- Closes the inside of the scanner slot that runs across the nose of a warehouse robot, so that nobody sees or reaches the wiring below and behind.
- Datum: robot's centre and the floor.
- The slot in the body shell is open from 185 to 231 high. At its lower edge the shell's inner face is an arc of radius 466; the underside of the shell's top is at 267. The shell slides on from the front. Flanges are glued inside it below the slot: those of the button panels reach 184 high and stand 3.7 in from its inner face, that of the camera window 185 and 2.7.
- The scanner's head, 62 in diameter, comes up 389 ahead of the centre. It tilts forward by 2°. Its four screws, at 103 high, sit in upright slots that let each be set 2.5 up or down, for height and level.
- The laser plane leaves at 192 and has dipped to 189 at the shell. Nothing may touch it.
- Support: four M4 spacers with their tops at 183, at ±46, 356 and 416 ahead.
- Behind the slot, the guard over the lift's gears reaches 334.5 ahead of the centre, and wiring 332. Below the slot, wiring runs up to 182 high.
- Hands can touch the open edges.
- 300 a year.

The laser leaves only 4 mm above the slot's lower edge, so the floor must be thin and flush with it. Sheet of 2 mm on the spacers at 183 ends exactly at 185. One bend turns it up into a back wall 337 ahead of the centre, which stops 2 mm under the shell's top. Its back face, at 336, clears the gear guard by 1.5 mm.

The bay is about 620 wide, nearly as wide as the slot. Its front follows the shell in an arc and stays 4.7 mm behind it. That leaves 1 mm to the button panels' flanges, so the shell slides on freely and just clears the bay when home. The hole for the scanner's head is 72: 5 mm all round lets the head lean a further 3.5° either way as it is levelled on its screws 80 below. The laser allows less: at middle height it meets the slot's lower edge after a further 3° forward or 1.5° sideways, and sooner if the scanner is set low, so levelling must stop short of that.

Aluminium 5052 bends well at a 2 mm inside radius and keeps this wide piece light on its four screws. It is laser cut and bent, the edges that lie open to the slot are chamfered by 0.4 for hands, and it is powder coated black.

The part in CadQuery (millimetres):

```python
"""Scanner bay. Floor and back wall of the scanner slot; x points forward.
The origin is 337 ahead of the robot's centre and 183 above the ground, in the middle of the back wall's thickness and on the sheet's underside."""

from math import radians, sqrt, tan
import cadquery as cq

CLEAR = {3: 3.4, 4: 4.5, 5: 5.5, 6: 6.6, 8: 9, 10: 11}  # ISO 273 medium
EDGE_BREAK = 0.4
BODY_L, BODY_W, CORNER_R = 950, 670, 50  # the ends are arcs about the centre
SHELL_Z = 55
SHELL_TOP = 270
WALL = 3
DRAFT = 2.5  # the walls lean in to leave the forming tool
SLOT_Z = 208
SLOT_H = 46
SCAN_Z, SCAN_RISE, SCAN_DIP = 192, 67, 2
CRADLE_RISE = 22
CRADLE_SET = 2.5
CRADLE_Z = SCAN_Z - SCAN_RISE - CRADLE_RISE
STAND_Y = 400
SCANNER_Y = 386
SCANNER_D = 62
BAY_T, BAY_Y = 2, 337
BAY_Z = SLOT_Z - SLOT_H / 2 - BAY_T
BAY_L, BAY_H = 135, SHELL_TOP - WALL - 2 - BAY_Z


def plan(radius, width, corner):
    """The robot's outline from above: arcs at the ends, straight sides, round corners."""
    x, y = sqrt(radius**2 - (width / 2) ** 2), width / 2
    return (
        cq.Workplane("XY", origin=(-BAY_Y, 0, 0))
        .moveTo(-x, -y)
        .lineTo(x, -y)
        .threePointArc((radius, 0), (x, y))
        .lineTo(-x, y)
        .threePointArc((-radius, 0), (-x, -y))
        .close()
        .extrude(SHELL_TOP)
        .edges("|Z")
        .fillet(corner)
    )


def folded(length, height, t, r, width):
    """Sheet bent up at the back, with inside radius r."""
    return (
        cq.Workplane("XZ")
        .moveTo(-t / 2, height)
        .lineTo(-t / 2, t + r)
        .tangentArcPoint((t / 2 + r, 0), relative=False)
        .lineTo(length, 0)
        .lineTo(length, t)
        .lineTo(t / 2 + r, t)
        .tangentArcPoint((t / 2, t + r), relative=False)
        .lineTo(t / 2, height)
        .close()
        .extrude(width / 2, both=True)
    )


LEAN = tan(radians(DRAFT))

inset = WALL + 1 + (SHELL_TOP - SHELL_Z) * LEAN
outline = plan(BODY_L / 2 - inset, BODY_W - 2 * inset, CORNER_R - inset)
bay = folded(BAY_L, BAY_H, BAY_T, BAY_T, BODY_W - 2 * inset - 22).intersect(outline)

scanner_x = SCANNER_Y - BAY_Y + round((BAY_Z - CRADLE_Z) * tan(radians(SCAN_DIP)))
bay = bay.cut(
    cq.Workplane("XY", origin=(scanner_x, 0, 0))
    .circle(SCANNER_D / 2 + 2 * CRADLE_SET)
    .extrude(BAY_T)
)

floor = bay.faces("|Z and (not <Z) and (not >Z)").edges("not <X")
wall = bay.faces("|X").faces(">X").edges("not <Z")
bay = bay.newObject(floor.vals() + wall.vals()).chamfer(EDGE_BREAK)  # on the side that the slot lays open

bay = bay.cut(
    cq.Workplane("XY", origin=(STAND_Y - BAY_Y - 14, 0, 0))
    .rarray(60, 92, 2, 2)
    .circle(CLEAR[4] / 2)
    .extrude(BAY_T)
)

result = bay
```
